- Holds a 750 W servo motor inside a robot's upper arm and lets its belt be tensioned.
- Datum: the motor's axis on its mounting face. The driven pulley lies toward -x.
- Motor below: 3 kg, face 80 mm square, spigot 70 mm, four M5 from below on a 90 mm circle at 45°.
- Arm casting: four posts with M5 threads at x = -33.9 and 34.1, y = ±46, screwed from above. The motor must be able to shift 4 mm along x.
- The casting's side walls come within 54 mm of the x axis. Beside each post a cast ledge, 2 mm higher than the post's face, begins 53 mm from that axis.
- A cable tray above stands on two threaded M3 studs at x = -47.9, y = ±10, which this plate carries, and on two more on the next motor's plate, which slides by itself.
- The belt runs 19 mm above the motor's face and pulls up to 225 N.
- The arm swings; the space is dry and closed.
- 300 pieces a year.

The threads in the posts are fixed, so the movement has to be in the plate. Four slots, 5.5 mm wide with 4 mm of travel, lie along the belt. Each has an ear 13.5 mm wide, enough for a 10 mm washer. The ears reach 52.75 mm from the centre line, just inside the walls at 54 and only 0.25 mm short of the ledges at 53.

The middle is the motor's own 80 mm square with a 70 mm bore through it. Only 5 mm of plate is left at the middle of three sides, but the motor's flange is screwed across those places and stiffens them.

Toward the driven pulley a tongue 32 mm wide carries the two M3 threads for the tray. The tray is also held by the next motor's plate and cannot follow this one, so its own holes must be slots with the same 4 mm of travel along x.

At 6 mm thick, the M5 threads have 1.2 diameters of metal. The outline is laser-cut from 6061, with its inside corners rounded. Bore and threads are cut from the motor's side in one setting.

The model, in CadQuery:

```python
"""J2 motor plate."""

from math import asin, atan2, copysign, cos, degrees, hypot, pi
import cadquery as cq

LEAD_IN = 0.5
CLEARANCE = {3: 3.4, 4: 4.5, 5: 5.5, 6: 6.6, 8: 9, 10: 11}
MOTOR_750 = {"frame": 80, "spigot": 70, "pcd": 90, "screw": 5}
J2_STAGE = {"pitch": 5, "wheel": 48, "pinion": 40, "teeth": 100}
TENSION = 4  # travel of a motor plate


def centres(stage):
    """The distance between a belt's pulleys."""
    r1, r2 = (n * stage["pitch"] / (2 * pi) for n in (stage["wheel"], stage["pinion"]))
    length = stage["teeth"] * stage["pitch"]
    span = length / 2
    for _ in range(8):
        slant = asin((r1 - r2) / span)
        span = (length - r1 * (pi + 2 * slant) - r2 * (pi - 2 * slant)) / (2 * cos(slant))
    return span


def pairs(*spots):
    """Each spot, and its mirror image across the first axis."""
    return [(a, side * b) for a, b in spots for side in (1, -1)]


MOTOR_PLATE_T = 6
J2_MOTOR_X = centres(J2_STAGE)
J2_POSTS = pairs((106, 46), (174, 46))
TRAY_POSTS = pairs((92, 10))


def shifted(spots, by):
    return [(x + by[0], y + by[1]) for x, y in spots]


J2_EARS = shifted(J2_POSTS, (-J2_MOTOR_X, 0))
J2_TRAY_POSTS = shifted(TRAY_POSTS, (-J2_MOTOR_X, 0))


def plate_blank(frame, ears, ear, more, thick):
    """The motor's square, with an ear round each slot and a tongue under the posts in more."""
    half = frame / 2
    blank = cq.Workplane("XY").rect(frame, frame).extrude(thick).edges("|Z").fillet(3)
    for x, y in ears:
        root_x = max(ear / 2 - half, min(half - ear / 2, x))
        root_y = max(ear / 2 - half, min(half - ear / 2, y))
        way_x, way_y = x - root_x, y - root_y
        blank = blank.union(
            cq.Workplane("XY").center(x, y).slot2D(TENSION + 2 + ear, ear).extrude(thick)
        ).union(
            cq.Workplane("XY")
            .center(root_x + way_x / 2, root_y + way_y / 2)
            .slot2D(hypot(way_x, way_y) + ear, ear, degrees(atan2(way_y, way_x)))
            .extrude(thick)
        )

    x, y = more[0]
    end = x + copysign(6, x)
    tongue = (
        cq.Workplane("XY")
        .center(end / 2, 0)
        .rect(abs(end), 2 * (y + 6))
        .extrude(thick)
        .edges("|Z")
        .fillet(5)
    )
    blank = blank.union(tongue)

    # out and back in again, to round the inner corners
    outline = blank.faces(">Z").wires().val()
    outline = outline.offset2D(3.2)[0].offset2D(-3.2)[0]
    return cq.Workplane(obj=cq.Solid.extrudeLinear(outline, [], cq.Vector(0, 0, -thick))).clean()


motor = MOTOR_750
thick = MOTOR_PLATE_T
ears = J2_EARS
m = 5
posts = J2_TRAY_POSTS

plate = plate_blank(motor["frame"], ears, 13.5, posts, thick)

# spigot seat, with its lead-in on the motor's side
plate = (
    plate.faces(">Z")
    .workplane(origin=(0, 0, 0))
    .hole(motor["spigot"])
    .faces("<Z")
    .edges(cq.selectors.RadiusNthSelector(-1))
    .chamfer(LEAD_IN)
)

# tension slots, motor screws and tray posts
result = (
    plate.faces(">Z")
    .workplane(origin=(0, 0, 0))
    .pushPoints(ears)
    .slot2D(TENSION + CLEARANCE[m], CLEARANCE[m])
    .cutThruAll()
    .polarArray(motor["pcd"] / 2, 45, 360, 4)
    .hole(motor["screw"])
    .pushPoints(posts)
    .hole(3)
)
```
